A flat three-wire lead leaves a servo case through the end wall, and something must close the gap round it and keep tugs on the lead away from the solder joints. That is this part; 20,000 a year.

Work from the outside face of the wall and the lead's centreline. The opening is 5.6 mm wide and 3 mm high, centred on the lead. Wall and inner lip together are 2.15 mm deep. The lip belongs to the lower half and ends 0.6 mm above the centreline; over the opening there is only the wall, 1.2 mm deep. The case splits across the opening, so its two halves close on the part from above and below when the screws are driven. The lead is three wires of 1.2 mm side by side at 1.25 mm pitch. Inside, the case floor lies 2.4 mm below the centreline, and a circuit board begins 5 mm in from the outside face. Expect dust, vibration and traces of fuel and oil.

Because the case closes on the part, the clamping comes free. The neck is 5.6 mm wide like the opening but 3.5 mm high, so the two halves squeeze it by 0.5 mm, over the outer 1.2 mm of its depth, where there is wall above as well as below. That seals the opening and presses the rubber onto the lead.

The lead passes through a slot of 3.7 x 1.2 mm, its own size, so the squeeze becomes grip at once.

A 0.9 mm flange on each side of the 2.15 mm neck stops the part from being pulled out or pushed in. The inner flange bears on the lip, below and at the sides; above, it stands 0.95 mm clear of the wall. The flanges are 7 x 4.4 mm, which leaves 0.2 mm above the case floor. The inner one ends 3.05 mm in from the outside face, well short of the board.

Outside, a tapered tail 0.9 mm long supports the lead where it begins to bend.

NBR stands up to oil and fuel. It is moulded in one piece, with a side core for the slot.

CAD program (CadQuery, mm):

```python
"""Grommet. x = 0 is the outside of the case wall; the lead runs along x."""

import cadquery as cq

WALL = 1.2
LIP_W = 0.85
LIP_PLAY = 0.1
LEAD_IN = 0.3
LEAD_D = 1.2
LEAD_PITCH = 1.25
NOTCH_W, NOTCH_H, GROMMET_FLANGE, GROMMET_FLANGE_T, GROMMET_TAIL, GROMMET_TAPER = 5.6, 3, 0.7, 0.9, 0.9, 10
GROMMET_SQUEEZE = 0.5  # the case screws close the neck by this much, so that it grips the lead

neck, flange = WALL + LIP_PLAY + LIP_W, 2 * GROMMET_FLANGE

flange_profile = cq.Sketch().rect(NOTCH_W + flange, NOTCH_H + flange).vertices().fillet(GROMMET_FLANGE).reset()
tail_profile = cq.Sketch().rect(NOTCH_H + LEAD_IN, NOTCH_W + LEAD_IN).vertices().fillet(GROMMET_FLANGE).reset()

grommet = cq.Workplane("YZ").rect(NOTCH_W, NOTCH_H + GROMMET_SQUEEZE).extrude(neck)
for x in (neck, -GROMMET_FLANGE_T):
    grommet = grommet.union(
        cq.Workplane("YZ", origin=(x, 0, 0)).placeSketch(flange_profile).extrude(GROMMET_FLANGE_T)
    )
tail = (
    cq.Workplane("ZY", origin=(-GROMMET_FLANGE_T, 0, 0))
    .placeSketch(tail_profile)
    .extrude(GROMMET_TAIL, taper=GROMMET_TAPER)
)
lead = cq.Workplane("YZ").slot2D(2 * LEAD_PITCH + LEAD_D, LEAD_D).extrude(2 * neck, both=True)

result = grommet.union(tail).cut(lead)
```
